A floor robot drags a damp cloth under a flat water tank. The user pulls the cloth off to wash it. Datum: robot's centre, x rearward, mm.

- Tank underside: flat, 2 above the floor. Its rear edge is an arc of radius 175.5 about (16, 0). In front, a tongue about 193 wide reaches forward between the wheels to x 10.
- Water seeps from three wicks, 9 across, at (118, 0) and (118, ±70), level with the underside.
- Four hook tapes, 20 × 90, at (30, 0), (150, 0) and (82, ±75), lie in recesses deep enough for the mating tape too.
- The wheels run close beside the tongue; the cloth must not reach them.
- Wipe as much floor as the tank covers.
- One with each robot, 100,000 a year.

To wipe all the floor under the tank, the cloth takes the tank's own outline, tongue included, and stands only 0.5 mm past it. More would flap toward the wheels.

It is cut from absorbent fabric on a steel-rule die, which follows the arc and the tongue as cheaply as it would a rectangle. The fabric is a soft pile 2.5 mm thick when free, which the tank presses down to the 2 mm between tank and floor. A 2 mm cloth would just fill that space, with no squeeze: one only 0.2 mm thinner, as bought or from wear, would leave a gap of 0.2 mm at the floor or at the wicks. This one still has 0.3 mm of squeeze when it is 0.2 mm thinner. The pile should yield the full 0.5 mm under 0.1 kPa; over the cloth's 440 cm² or so, that lifts the robot with only 4.4 N. The model shows the cloth free, its top against the tank, so the pile reaches 0.5 mm below the floor's level. The fabric has to carry the water sideways from those three points.

The outline has no holes. The loop tapes are sewn on where the hook tapes are, and they sink into the tank's recesses, so the cloth stays flat. One pull at the rear edge takes it off.

The model, in build123d:

```python
"""Mop cloth."""

from build123d import *

DRAFT = 0.6


def closed(half):
    """An outline from its right half."""
    return [*half, *((x, -y) for x, y in reversed(half))]


TANK_CENTRE = (16, 0)
TANK_R = 175.5
TANK_Z = 2
PILE = 2.5  # the cloth's thickness when free; the floor presses it to TANK_Z
TANK_FRONT = closed([(10, 96), (46, 97), (62, 186), (200, 186)])


def circle(d, at=(0, 0)):
    return Face(Wire.make_circle(d / 2, Plane((*at, 0))))


def upward(face):
    return face if face.normal_at().Z > 0 else -face


def polygon(points, r=0):
    area = sum(a[0] * b[1] - b[0] * a[1] for a, b in zip(points, [*points[1:], points[0]]))
    face = Face(Wire.make_polygon(points if area > 0 else points[::-1]))
    return face.fillet_2d(r, face.vertices()) if r else face


def merged(first, *more, less=(), within=None):
    """One outline from several."""
    shape = Sketch([first]) + list(more) if more else Sketch([first])
    shape = shape - list(less) if less else shape
    shape = shape.intersect(within) if within else shape
    return upward(max(shape.faces(), key=lambda f: f.area))


def grown(face, by):
    return upward(Face(face.outer_wire().offset_2d(by, Kind.INTERSECTION)))


def prisms(sketch, start, end, taper=DRAFT, on=Plane.XY):
    """Extrusions that have the sketch's size at start and narrow toward end."""
    solids = []
    for face in sketch if isinstance(sketch, list) else [sketch]:
        solid = Solid.extrude(upward(face).moved(Pos(0, 0, start)), (0, 0, end - start))
        if taper:
            walls = [f for f in solid.faces() if abs(f.normal_at().Z) < 0.5]
            solid = solid.draft(walls, Plane((0, 0, start), z_dir=(0, 0, end - start)), taper)
        solids.append(solid.moved(on.location))
    return solids


def pad(sketch, start, end, taper=DRAFT, on=Plane.XY):
    add(prisms(sketch, start, end, taper, on))


def tank_outline():
    face = merged(polygon(TANK_FRONT), within=circle(2 * TANK_R, TANK_CENTRE))
    face = face.fillet_2d(22, [v for v in face.vertices() if abs(v.Y) > 150])
    return upward(face.fillet_2d(7, [v for v in face.vertices() if abs(v.Y) < 100 and v.X < 50]))


with BuildPart() as cloth:
    pad(grown(tank_outline(), 0.5), TANK_Z - PILE, TANK_Z, 0)

result = cloth.part
```
